A stack of hydraulic valves with an ISO 4401 size 05 face needs a base that also takes the hoses. Datum: valve centre, at floor level; x right, y back.

The face's 10 mm ports are P (0, −16.7), A (−10.3, −1.6), B (10.3, −1.6) and T (23.8, 9.5), with M6 screws at (±27, ±23).

Hoses, with port heights:

- P, G3/4, to the front, 80 mm
- T, G3/4, to the back, 80 mm
- A and B, G1/2, to the left, 90 and 42 mm
- pressure switch on P, G1/4, to the right, 40 mm

The floor, 15 mm thick, has M8 threads at (±50, ±42). A tank wall stands at y = 105, and the return elbow needs 45 mm in front of it. Pressure reaches 220 bar. 40 a year.

All the passages are straight holes that meet inside a block, so it is milled from solid S355, faced on six sides and cross-drilled. The valve face is finished last to keep it flat for the seals.

The block is 120 × 104 mm and 115 mm high. Its back face at y = 52 leaves 53 mm to the tank wall, enough for the elbow. From each valve port a 10 mm hole goes down to its own level, where a 12 mm hole from the side meets it. A and B leave on the same side, so B runs at 42 mm, well below the end of A's hole. P goes on down to 40 mm to feed the switch through a 6 mm hole. The thinnest wall between two passages, about 4 mm, lies between P's hole and B's cross hole.

Four M8 × 100 screws hold the block from above. Their heads sink 30 mm, which leaves 15 mm of screw for the floor.

The model, in FreeCAD:

```python
"""Subplate."""

import math

import FreeCAD as App
import Part
from FreeCAD import Vector

# threads: d, pitch
M6 = (6, 1)
G14 = (13.157, 1.337)
G12 = (20.955, 1.814)
G34 = (26.441, 1.814)
SUBPLATE = (120, 104, 115)
SUBPLATE_SINK = (14, 30)
VALVE_BOLTS, SUBPLATE_BOLTS = (54, 46), (100, 84)  # ISO 4401 size 05 face
VALVE_PORTS = {"P": (0, -16.7), "A": (-10.3, -1.6), "B": (10.3, -1.6), "T": (23.8, 9.5)}
VALVE_LEVELS = {"P": 80, "A": 90, "B": 42, "T": 80}
SWITCH_LEVEL = 40  # height of the pressure switch's port, on P
VALVE_WAY = 10

DOWN = Vector(0, 0, -1)
LEFT = Vector(-1, 0, 0)
RIGHT = Vector(1, 0, 0)
FRONT = Vector(0, -1, 0)
BACK = Vector(0, 1, 0)
SIDES = (-1, 1)


def drilling(at, along, d, depth, thread=None, thread_depth=0):  # depth to the drill's point
    point = depth - d / 2 / math.tan(math.radians(59))
    if thread:
        mouth = [(thread[0] / 2, -1), (thread[0] / 2, thread_depth), (d / 2, thread_depth)]
    else:
        mouth = [(d / 2, -1)]
    profile = [(0, -1), *mouth, (d / 2, point), (0, depth), (0, -1)]
    wire = Part.makePolygon([Vector(r, 0, z) for r, z in profile])
    tool = Part.Face(wire).revolve(Vector(0, 0, 0), Vector(0, 0, 1), 360)
    tool.Placement = App.Placement(Vector(*at), App.Rotation(Vector(0, 0, 1), along))
    return tool


def tapped(at, along, thread, deep, drilled=None):
    """A tapped hole with its core drilling."""
    d, pitch = thread
    core = round((d - pitch) * 20 + 0.01) / 20
    return drilling(at, along, core, drilled or round(deep + 3 * pitch + 0.3 * core), thread, deep)


SUBPLATE_BOLTS_AT = [(sx * SUBPLATE_BOLTS[0] / 2, sy * SUBPLATE_BOLTS[1] / 2) for sx in SIDES for sy in SIDES]
SUBPLATE_PORTS = {
    "P": ((VALVE_PORTS["P"][0], -SUBPLATE[1] / 2, VALVE_LEVELS["P"]), BACK, G34),
    "T": ((VALVE_PORTS["T"][0], SUBPLATE[1] / 2, VALVE_LEVELS["T"]), FRONT, G34),
    "A": ((-SUBPLATE[0] / 2, VALVE_PORTS["A"][1], VALVE_LEVELS["A"]), RIGHT, G12),
    "B": ((-SUBPLATE[0] / 2, VALVE_PORTS["B"][1], VALVE_LEVELS["B"]), RIGHT, G12),
}
SWITCH_PORT = (SUBPLATE[0] / 2, VALVE_PORTS["P"][1], SWITCH_LEVEL)
VALVE_BOLTS_AT = [(sx * VALVE_BOLTS[0] / 2, sy * VALVE_BOLTS[1] / 2) for sx in SIDES for sy in SIDES]
SUBPLATE_HOLES = [
    *[drilling((*VALVE_PORTS[port], SUBPLATE[2]), DOWN, VALVE_WAY, SUBPLATE[2] - level + 4)
      for port, level in {**VALVE_LEVELS, "P": SWITCH_LEVEL}.items()],
    *[tapped((*at, SUBPLATE[2]), DOWN, M6, 14) for at in VALVE_BOLTS_AT],
    *[drilling((*at, SUBPLATE[2]), DOWN, 9, SUBPLATE[2] + 4) for at in SUBPLATE_BOLTS_AT],
    *[tapped(at, way, thread, 16, 27) for at, way, thread in SUBPLATE_PORTS.values()],
    *[drilling(at, way, 12, math.dist(at[:2], VALVE_PORTS[port]) + 4)
      for port, (at, way, _) in SUBPLATE_PORTS.items()],
    tapped(SWITCH_PORT, LEFT, G14, 13),
    drilling(SWITCH_PORT, LEFT, 6, math.dist(SWITCH_PORT[:2], VALVE_PORTS["P"])),
]

block = Part.makeBox(*SUBPLATE, Vector(-SUBPLATE[0] / 2, -SUBPLATE[1] / 2, 0))
for hole in SUBPLATE_HOLES:
    block = block.cut(hole)
for x, y in SUBPLATE_BOLTS_AT:
    sink = Part.makeCylinder(SUBPLATE_SINK[0] / 2, SUBPLATE_SINK[1], Vector(x, y, SUBPLATE[2] - SUBPLATE_SINK[1]))
    block = block.cut(sink)

result = block.removeSplitter()
Part.show(result)
```
